The last gear on the upright shaft of a toy's drive turns a crown gear on the wheel axle. Please design this pinion.

The datum is the centre of the axle, with z up along the shaft. The shaft is 2 mm steel wire with a knurl, and its lower end is at z = 3.6 mm. The acetal crown has 20 teeth of module 0.6, which lie between 6 and 7.1 mm from the axle, and it must turn at half the pinion's speed. Wheel hubs fill the space up to z = 2.3, and the cage's bearing boss begins at z = 7.8.

The shaft runs at 392 rpm with 8.5 mN m, and 23 mN m at stall. The pinion is pushed on from below once the gearbox and the cage are in place, against an anvil on the shaft's top, and its height must come right without a gauge. It also keeps the cage in the toy: when the toy is lifted, the cage sinks 0.2 mm and hangs on the pinion. Yearly need: 200,000.

Half speed against 20 teeth means 10 teeth of module 0.6. So few would be undercut and weak, so I shift the profile outward by 0.3 module, and I top the teeth slightly to keep a land at their tips. At stall a tooth carries 23 / 3 = 7.7 N.

The material is nylon, since it runs well against the acetal crown, and it is injection moulded. All teeth lie in one half of the mould, so no parting line crosses them.

The crown needs only about 1 mm of tooth. The pinion is 4.8 mm long for the sake of its grip: the bore is 1.92 mm wide and 4 mm deep, pressed over the knurl. It is blind, with a floor of 0.8 mm. The shaft stops on that floor, and the pinion then stands from z 2.8 to 7.6, clear of hubs and boss. The closed end also gives the gate a flat spot in the middle.

The same grip holds the cage when a child pulls at its wheels. I have no figure for that yet, so moulded pinions must be pulled on their shafts with 90 N, as is usual for toys, before the knurl is settled.

CAD program (CadQuery, mm):

```python
"""Cage pinion. Its closed end lies on z = 0, which is 2.8 above the centre of the axle."""

import math
import cadquery as cq

PRESS_D = 1.92
LEAD_IN = 0.3  # chamfer at the bore's mouth
BORE_FLOOR = 0.8  # of the blind bore; it sets how far the pinion is pressed on
CAGE_MODULE, SHIFT, BACKLASH = 0.6, 0.3, 0.1
PINION_N = 10
CAGE_PINION_W = 4.8


def half_tooth(teeth, shift, r, module):
    """Half the angle that an involute tooth spans at radius r."""
    pressure = math.radians(20)
    at_r = math.acos(min(1, module * teeth / 2 * math.cos(pressure) / r))
    return (math.pi / 2 + 2 * shift * math.tan(pressure) - BACKLASH / 2 / module) / teeth + math.tan(pressure) - pressure - math.tan(at_r) + at_r


def spur(teeth, shift, width, module):
    """A spur gear with a tooth on +x. The smallest pinions are topped, to keep a land."""
    pitch = module * teeth / 2
    tip, root = pitch + module * ((1 if teeth > PINION_N else 0.85) + shift), pitch - module * (1.25 - shift)
    foot = max(root + 0.05, pitch * math.cos(math.radians(20)))
    flank = [(root, foot), (foot, foot), ((foot + tip) / 2, (foot + tip) / 2), (tip, tip)]
    gear = cq.Workplane("XY")
    for k in range(teeth):
        points = []
        for way in (-1, 1):
            for r, at in flank[::-way]:
                a = 2 * math.pi * k / teeth + way * half_tooth(teeth, shift, at, module)
                points.append((r * math.cos(a), r * math.sin(a)))
        gear = gear.lineTo(*points[0]) if k else gear.moveTo(*points[0])
        gear = (
            gear.lineTo(*points[1])
            .threePointArc(points[2], points[3])
            .lineTo(*points[4])
            .threePointArc(points[5], points[6])
            .lineTo(*points[7])
        )
    return gear.close().extrude(width)


result = (
    spur(PINION_N, SHIFT, CAGE_PINION_W, CAGE_MODULE)
    .faces(">Z")
    .workplane(origin=(0, 0, CAGE_PINION_W))
    .cskHole(PRESS_D, PRESS_D + 2 * LEAD_IN, 90, depth=CAGE_PINION_W - BORE_FLOOR)
)
```
